Front housing and oil sump of a bench vacuum pump; 2,000 a year. Distances run forward from the joint face, sideways from the centre line and up from the bench.

- Joint: flat against the centre housing, whose O-ring runs on a 117 × 150 mm rounded rectangle centred 99 up. Four M5 screws arrive from behind at ±64, 47.5 and 129 up, and reach 11 mm in.
- Inside: a pump unit 88 across, centred 85 up, reaching 85 forward; its hood is 50 wide and tops out at 142 up.
- Two feet with M6 × 6 studs, at 84 forward and ±51, seated 15 up.
- Takes a G1/4 drain plug, a G1/4 outlet fitting on top with a 38 × 29 mm tag glued round it, a 58 × 76 mm rating plate, and a 25 × 85 × 3 mm sight glass with gaskets and a 42 × 88 mm backing plate.
- Holds 0.8 l of mineral oil at up to 90 °C, and 0.1 bar.
- Fan air blows forward along it. Room: 148 forward.

The case has to hold oil, shed heat and carry many small interfaces, so I pressure die-cast it in aluminium A380 and mill mainly the faces that seal or seat. Pressure hardly matters: 0.1 bar on 117 × 150 mm is 175 N, or 44 N a screw.

Everything follows the die's draw, which is fore and aft. The tank is 144 mm long with 4 mm walls, drafted 1° outside and 0.8° inside. The fins run the same way, so they release from the die and lie along the fan's air. They are about 3.3 mm thick at the front and thicker towards the joint. The two rails for the feet are cored from below.

The sight glass sits inside, behind a 15 × 74 mm slot, within a cast rim. Its four screw holes are cored 2.85 mm wide for M3 thread-rolling screws, which saves tapping. The joint screws get M5 threads 13 mm deep, outside the O-ring.

The part in build123d (millimetres):

```python
"""Oil case."""

from math import radians, tan
from build123d import *

HALF_W, BOTTOM, TOP, DECK = 70, 24.5, 185, 177  # the deck is the centre housing's milled top
PLINTH_Z, RAIL_Y, RAIL_W = 12.5, 51, 16
FOOT_D, FOOT_H, FOOT_X, RAIL_END = 20, 15, 84, 94
CASE_SCREWS = [(s * 64, z) for z in (47.5, 129) for s in (1, -1)]
CASE_L, CASE_FLANGE, CASE_WALL, CASE_DRAFT = 144, 9, 4, 1
TANK_Y, TANK_Z0, TANK_Z1 = 57, 26.5, 173.5  # the tank's outside at the front
FIN_PITCH, FIN_MID, GAP_FRONT, GAP_REAR = 16.25, 104.5, 13, 10.8
WINDOW_Y, WINDOW_Z, SLOT_W, SLOT_H = 31, 86.5, 15, 74
GLASS_W = 25
GLASS_H = 85
GLASS_T = 3
GASKET_SET = 1.6
WINDOW_SCREWS = [(u, v) for u in (-17, 17) for v in (-26, 26)]
WINDOW_STACK = GLASS_T + 2 * GASKET_SET
WINDOW_HOLE = 2.85, 7.6, 0.6  # mouth, depth and draft of a cored hole for a DIN 7500 M3 screw
LABEL_Y, LABEL, LABEL_SINK = -13.5, (58, 76, 0.5), 0.7
DRAIN = (-45.5, 36.5)
DRAIN_SINK = 3.5
DRAIN_BOSS = 14.5
OUTLET, OUTLET_PAD, PAD_X, PAD_Y = (-115, 40), 176, (-131, -89), 27
PAD_STEPS = (PAD_Y, OUTLET_PAD), (TANK_Y, OUTLET_PAD - 1.5)  # the second clears the far rib
RIB_GAP_X = (-135, -111)
G14 = 13.16
PITCH = {4: 0.7, 5: 0.8, 6: 1, 8: 1.25}
CORE = {4: 3.3, 5: 4.2, 6: 5, 8: 6.8}
UP = (0, 0, 1)
DOWN = (0, 0, -1)
BACK = (1, 0, 0)
FORTH = (-1, 0, 0)
BASE = (Align.CENTER, Align.CENTER, Align.MIN)
CUT = Mode.SUBTRACT


def slope(angle):
    return tan(radians(angle))


def at_z(spots, z):
    return [(u, v, z) for u, v in spots]


def at_x(spots, x, lift=0):
    return [(x, u, v + lift) for u, v in spots]


def mirrored(half):
    return [*half, *[(-u, v) for u, v in reversed(half) if u]]


def prism(plane, outline, length, draft=0, radius=0):
    """The outline drawn off the plane; it narrows by the draft."""
    with BuildPart() as part:
        with BuildSketch(plane) as sketch:
            Polygon(*outline, align=None)
            if radius:
                fillet(sketch.vertices(), radius)
        face, way = sketch.sketch.face(), plane.z_dir * length
        add(extrude(face if face.normal_at().dot(way) > 0 else -face, abs(length), taper=draft, mode=Mode.PRIVATE))
    return part.part


def oblong(w, h, u=0, v=0):
    return [(u - w / 2, v - h / 2), (u + w / 2, v - h / 2), (u + w / 2, v + h / 2), (u - w / 2, v + h / 2)]


def lofted(*sections, radius=0):
    """A ruled body through outlines (x, [(y, z), ...])."""
    with BuildPart() as part:
        for x, outline in sections:
            with BuildSketch(Plane.YZ.offset(x)) as sketch:
                Polygon(*outline, align=None)
                if radius:
                    fillet(sketch.vertices(), radius)
        loft(ruled=True)
    return part.part


def pegs(spots, way, d, length, draft=0, mode=Mode.ADD):
    with Locations(*[Plane(spot, z_dir=way) for spot in spots]):
        if draft:
            Cone(d / 2, d / 2 - length * slope(draft), length, align=BASE, mode=mode)
        else:
            Cylinder(d / 2, length, align=BASE, mode=mode)


def holes(spots, way, d, depth, draft=0):
    pegs(spots, way, d, depth, draft, CUT)


def tapped(spots, way, d, depth):
    holes(spots, way, d, depth)
    holes(spots, way, CORE[d], depth + 3 * PITCH[d])


JOINT = [(RAIL_Y + RAIL_W / 2, PLINTH_Z), (RAIL_Y + RAIL_W / 2, BOTTOM), (HALF_W - 5, BOTTOM), (HALF_W, BOTTOM + 6)]
SHOULDER = [(HALF_W, DECK + 2), (HALF_W - 6, TOP)]


def case_outside(stock=0):
    """The die casting's outer form, with stock on its joint face."""
    front, rear = -CASE_L, -CASE_FLANGE
    grow = (CASE_L - CASE_FLANGE) * slope(CASE_DRAFT)
    with BuildPart() as case:
        add(prism(Plane.YZ, mirrored(JOINT[2:] + SHOULDER), front, CASE_DRAFT))
        fillet([e for e in case.edges().group_by(Axis.X)[0] if e.center().Z > TANK_Z0 + 1], 4)
        ends = (front, GAP_FRONT, 0), (rear, GAP_REAR, grow)
        add([lofted(*[(x, oblong(20, gap, s * (TANK_Y + g + 10), FIN_MID + k * FIN_PITCH)) for x, gap, g in ends], radius=1)
             for s in (1, -1) for k in range(-4, 5)], mode=CUT)
        add([lofted(*[(x, oblong(gap, 20, k * FIN_PITCH, TANK_Z1 + g + 10)) for x, gap, g in ends], radius=1)
             for k in range(-3, 4)], mode=CUT)
        add(prism(Plane.YZ, oblong(2 * RAIL_Y, 15, 0, PLINTH_Z + 7.5), -6, CASE_DRAFT))
        if stock:
            add(prism(Plane.YZ, mirrored(JOINT + SHOULDER), stock))
        # the outlet's pad runs on to the flange, so that it draws
        add(prism(Plane.YZ.offset(PAD_X[0]), oblong(30, 5, 2.5 * FIN_PITCH, OUTLET_PAD - 2.2), rear - PAD_X[0], -0.6))
        for s in (1, -1):
            add(prism(Plane.YZ, oblong(RAIL_W, 16, s * RAIL_Y, PLINTH_Z + 8), -RAIL_END, CASE_DRAFT))
        pegs(at_x(CASE_SCREWS, rear), FORTH, 9.5, 10, 2)
        pegs(at_x([DRAIN], front), BACK, 22, rear - front, -0.7)
        face = Plane.YZ.offset(front)
        add(prism(face, oblong(85, 33, -1, 145.5), LABEL_SINK, 10, 1), mode=CUT)
        add(prism(face, oblong(LABEL[0] + 2, LABEL[1] + 2, LABEL_Y, WINDOW_Z), LABEL_SINK, 10, 2), mode=CUT)
        add(prism(face, oblong(21, 78, WINDOW_Y, WINDOW_Z), 2, 5, 2), mode=CUT)
        with BuildSketch(face), Locations((WINDOW_Y, WINDOW_Z)):
            SlotOverall(SLOT_H, SLOT_W, rotation=90)
        extrude(amount=CASE_WALL, taper=3, mode=CUT)
        holes(at_x([DRAIN], front), BACK, 18, DRAIN_SINK - 0.5, 5)
        holes(at_x([DRAIN], front), BACK, 11, DRAIN_BOSS, 2.5)
    return case.part


def case_room(stock=0):
    """What the core forms."""
    floor = CASE_WALL - CASE_L
    inside = oblong(2 * (TANK_Y - CASE_WALL), TANK_Z1 - TANK_Z0 - 2 * CASE_WALL, 0, (TANK_Z0 + TANK_Z1) / 2)
    screws = [(WINDOW_Y + u, WINDOW_Z + v) for u, v in WINDOW_SCREWS]
    with BuildPart() as room:
        add(prism(Plane.YZ.offset(floor), inside, stock - floor, -0.8, 3))
        fillet(room.edges().group_by(Axis.X)[0], 0.9)
        holes(at_x([DRAIN], floor), BACK, 22, DRAIN_BOSS - CASE_WALL, 3)
        holes(at_x(screws, floor), BACK, 8, WINDOW_STACK, 4)
        for grow, draft, mode in ((7, 4, CUT), (1, -4, Mode.ADD)):  # a rim round the glass
            add(prism(Plane.YZ.offset(floor), oblong(GLASS_W + grow, GLASS_H + grow, WINDOW_Y, WINDOW_Z), WINDOW_STACK, draft, 4 + grow / 2), mode=mode)
        pegs(at_x(screws, floor + WINDOW_STACK), FORTH, *WINDOW_HOLE)
        # flange and corner ribs are cored from the joint face, outside the seal
        slots = [oblong(4, z1 - z0, s * CASE_SCREWS[0][0], (z0 + z1) / 2) for s in (1, -1) for z0, z1 in ((34, 42), (54, 122), (136, 175))]
        for slot in [*slots, oblong(110, 4, 0, TOP - 5)]:
            add(prism(Plane.YZ.offset(stock), slot, -6 - stock, 3, 1.5))
        pegs(at_x(CASE_SCREWS, stock), FORTH, 3.8, 10, 2)
        for rib, d, depth in (((62.7, 29.4), 4.6, 16), ((60.5, TOP - 5), 5.6, 26)):
            pegs(at_x(mirrored([rib]), stock), FORTH, d, depth + stock, 1)
    return room.part


def rail_pockets():
    """Coring under the rails"""
    with BuildPart() as pockets:
        for s in (1, -1):
            add(prism(Plane.XY.offset(PLINTH_Z), oblong(73.5, 9, -41.5, s * RAIL_Y), 12.5, 3, 2))
            pegs([(-FOOT_X, s * RAIL_Y, PLINTH_Z)], UP, 4.6, 13, 2)
            add(prism(Plane.XY.offset(PLINTH_Z), oblong(3, 8, -FOOT_X - 6.5, s * RAIL_Y), 10, 2, 1))
    return pockets.part


def foot_seats(x):
    """Both rails are milled flat and tapped for a foot."""
    feet = [(x, s * RAIL_Y, FOOT_H) for s in (1, -1)]
    with Locations(*[(x, y, 0) for x, y, _ in feet]):
        Box(FOOT_D + 2, RAIL_W + 2, FOOT_H, align=BASE, mode=CUT)
    tapped(feet, UP, 6, 8)


with BuildPart() as case:
    add(case_outside())
    add([case_room(), rail_pockets()], mode=CUT)
    for y, z in PAD_STEPS:
        add(prism(Plane.XY.offset(z), oblong(PAD_X[1] - PAD_X[0], 50, sum(PAD_X) / 2, y + 25), 10, radius=4), mode=CUT)
    with Locations((sum(RIB_GAP_X) / 2, -2.5 * FIN_PITCH, TANK_Z1 + 2)):
        Box(RIB_GAP_X[1] - RIB_GAP_X[0], 8, 10, align=BASE, mode=CUT)
    holes(at_z([OUTLET], OUTLET_PAD), DOWN, G14, 8)
    holes(at_x([DRAIN], -CASE_L), BACK, 19, DRAIN_SINK)
    holes(at_x([DRAIN], -CASE_L), BACK, G14, DRAIN_BOSS)
    tapped(at_x(CASE_SCREWS, 0), FORTH, 5, 13)
    foot_seats(-FOOT_X)

result = case.part
```
